We need the cuff that holds a left index finger prosthesis on its wearer's stump. Heights run from the first hinge's axis, plus toward the fingertip.

- **Hard foot above:** underside at −12.2, 16.5 mm across, with a dish for the stump's end, 14.4 mm across and 1.4 mm deep; ridge 17.8 mm across from −10.85 to −10.15; neck 15.2 mm from −9.8 to −8.8, flaring to 18.8 at −7, where the cuff ends flush with a 19.5 mm body. A block 10 mm wide stands out at the back, 11.7 mm from the axis. A thin line passes the palm side, 1.5 mm toward the thumb, leaves through the block and runs down behind the cuff, about 12 mm from the axis.
- **Stump:** ends at −10.8; 18 mm thick at −15.3, 19.5 at −44.3. Cover at most 32.5 mm of it at the back, 27 at the palm, 21 at the web beside the middle finger.
- **Loads:** 20 N backward or 10 N sideways, 43 mm above the hinge.

It must not turn, and must peel off the foot by hand. Keep it under 26 mm across. Sweat, daily washing. 100 a year, each a different size; we can't print soft plastic.

Skin under a rim load of 20 × 58.6 / 28 = 42 N wants a soft wall, so the socket is TPU. Since every wearer differs, it is injected in a resin-printed mould, split lengthwise, with a core from each end.

The bore follows the stump. The outside is 23 mm across near the foot, and the wall thins to about 1.4 mm at the back rim. On one side the rim is scalloped to clear the web. The rim's inner edge is rounded to 0.8 mm all the way round, since a square one would dig into the skin under those 42 N.

A lip 1.5 mm deep snaps over the foot's ridge and is 0.2 mm tight on the neck. Below it a ledge carries the foot and rounds out into the bore, so the stump meets no step. A notch 10.5 mm wide fits round the block and stops the socket turning. It also opens the lip at the back, so the foot can be rolled in. On the palm side a notch 4 mm wide and 1 mm deep lets a thumbnail start the peel, and clears the line.

CAD program (build123d, mm):

```python
"""Socket."""

import math
from build123d import *

SNAP_RAMP = 25  # degrees from the axis, on which a soft lip rides over a ridge
SOFT_PLAY = 0.05  # between a soft piece and its seat
SOFT_GRIP = 0.2  # on the radius, by which the soft lip is tight
FOOT_R = 9.75
SEAM_Z = -7
FOOT_Z = -12.2
NECK_R = 7.6
RIDGE_R = 8.9
RIDGE_Z, RIDGE_LAND = -9.8, 0.7
RIDGE_RELEASE = 15  # slope of the face that the lip holds on: the 20 N backward load opens the lip by half its depth, and a thumbnail peels it off
FOOT_FUNNEL = 1.8
DISH_R, DISH_Z = 7.2, -10.8  # the foot's underside is dished for the end of the stump, and sanded smooth
BLOCK_WIDTH = 10
TUNNEL_X = 1.5
BORE_END, BORE_MOUTH = 18, 19.5
SOCKET_WALL, RIM_WALL = 2.5, 1.35
RIM_ROUND = 0.8  # radius of the rim's inner edge, which bears on the skin
SOCKET_SHOULDER = 6
DEPTH_BACK, DEPTH_PALM, DEPTH_SCALLOP = 32.5, 27, 21
RIM_DEPTHS = (30.5, 29.5, 28.5, DEPTH_PALM, 24, DEPTH_SCALLOP, 22.5, 27.5, 31, DEPTH_BACK, 32, 31.5)
LEDGE_LAND, BORE_Z = 0.8, -15.3
NOTCH_PLAY = 0.25
PRY_WIDTH, PRY_HEIGHT = 4, 1  # a notch for a thumbnail in the socket's lip, on the palm side
SOCKET_R = max(BORE_END / 2, RIDGE_R) + SOCKET_WALL
MOUTH_R = BORE_MOUTH / 2 + RIM_WALL
MOUTH_Z = DISH_Z - DEPTH_BACK - 1
LEDGE_Z = FOOT_Z - SOFT_PLAY
RAMP_RUN = 1 / math.tan(math.radians(SNAP_RAMP))
FROM_BOTTOM = (Align.CENTER, Align.CENTER, Align.MIN)


def outline(plane, *corners):
    with BuildSketch(plane) as sketch:
        with BuildLine():
            Polyline(*corners, close=True)
        make_face()
    return sketch.sketch


def foot_ridge(play=0):
    """The foot's outline (r, z) from its neck down: the face that the socket's lip holds on, the ridge and its lead-in."""
    crest = RIDGE_Z - (RIDGE_R - NECK_R) * math.tan(math.radians(RIDGE_RELEASE))
    ridge, land = RIDGE_R + play, crest - RIDGE_LAND
    return [(NECK_R, RIDGE_Z + play), (ridge, crest + play), (ridge, land), (ridge - (land - FOOT_Z) / RAMP_RUN, FOOT_Z - play)]


def foot_room(top):
    """The socket's seat for the hard foot, up to top: funnel, lip, the groove for the ridge, and the ledge under the foot."""
    lip, funnel = NECK_R - SOFT_GRIP, NECK_R + FOOT_FUNNEL
    with BuildPart() as room:
        revolve(outline(Plane.XZ, (0, top), (funnel, top), (funnel, SEAM_Z), (lip, SEAM_Z - FOOT_FUNNEL - SOFT_GRIP), (lip, RIDGE_Z + SOFT_PLAY),
                        *foot_ridge(SOFT_PLAY), (0, LEDGE_Z)), Axis.Z)
    return room.part


def stump_room(bottom):
    """The stump's tapered bore, from the ledge down to bottom."""
    with BuildPart() as room:
        with BuildSketch(Plane.XZ):
            with BuildLine():
                side = Polyline((DISH_R, LEDGE_Z - LEDGE_LAND), (DISH_R, LEDGE_Z), (0, LEDGE_Z), (0, bottom), (BORE_MOUTH / 2, bottom), (BORE_MOUTH / 2, MOUTH_Z), (BORE_END / 2, BORE_Z))
                TangentArc(side @ 1, side @ 0, tangent=side % 1)
            make_face()
        revolve(axis=Axis.Z)
    return room.part


def below_rim():
    step = 2 * math.pi / len(RIM_DEPTHS)
    inner, outer = (Edge.make_spline([Vector(r * math.cos(k * step), r * math.sin(k * step), DISH_Z - depth) for k, depth in enumerate(RIM_DEPTHS)],
                                     periodic=True, parameters=list(range(len(RIM_DEPTHS) + 1))) for r in (BORE_END / 2 - 1, max(SOCKET_R, MOUTH_R) + 2))
    return Solid.extrude(Face.make_surface_from_curves(inner, outer), (0, 0, -DEPTH_BACK))


with BuildPart() as socket:
    with BuildSketch(Plane.XZ):
        with BuildLine():
            side = Polyline((FOOT_R, SEAM_Z), (0, SEAM_Z), (0, MOUTH_Z), (MOUTH_R, MOUTH_Z), (SOCKET_R, SEAM_Z - SOCKET_SHOULDER))
            TangentArc(side @ 1, side @ 0, tangent=side % 1)
        make_face()
    revolve(axis=Axis.Z)
    add(foot_room(SEAM_Z + 1), mode=Mode.SUBTRACT)
    add(stump_room(MOUTH_Z - 1), mode=Mode.SUBTRACT)
    add(below_rim(), mode=Mode.SUBTRACT)

    # The rim is the only freeform face; its inner edge is rounded for the skin.
    rim = socket.faces().filter_by(GeomType.BSPLINE)[0]
    fillet([edge for edge in rim.edges() if math.hypot((edge @ 0.5).X, (edge @ 0.5).Y) < BORE_MOUTH / 2], RIM_ROUND)

    # The notch round the foot's block keeps the socket from turning, and opens the lip so that the foot rolls in and out; the ledge below stays a closed ring.
    with Locations((0, -SOCKET_R, FOOT_Z - NOTCH_PLAY)):
        Box(BLOCK_WIDTH + 2 * NOTCH_PLAY, SOCKET_R, SOCKET_SHOULDER, align=FROM_BOTTOM, mode=Mode.SUBTRACT)

    # The thumbnail notch also clears the thin line on the palm side.
    with Locations((TUNNEL_X, SOCKET_R, SEAM_Z)):
        Box(PRY_WIDTH, SOCKET_R, 2 * PRY_HEIGHT, mode=Mode.SUBTRACT)

result = socket.part
```
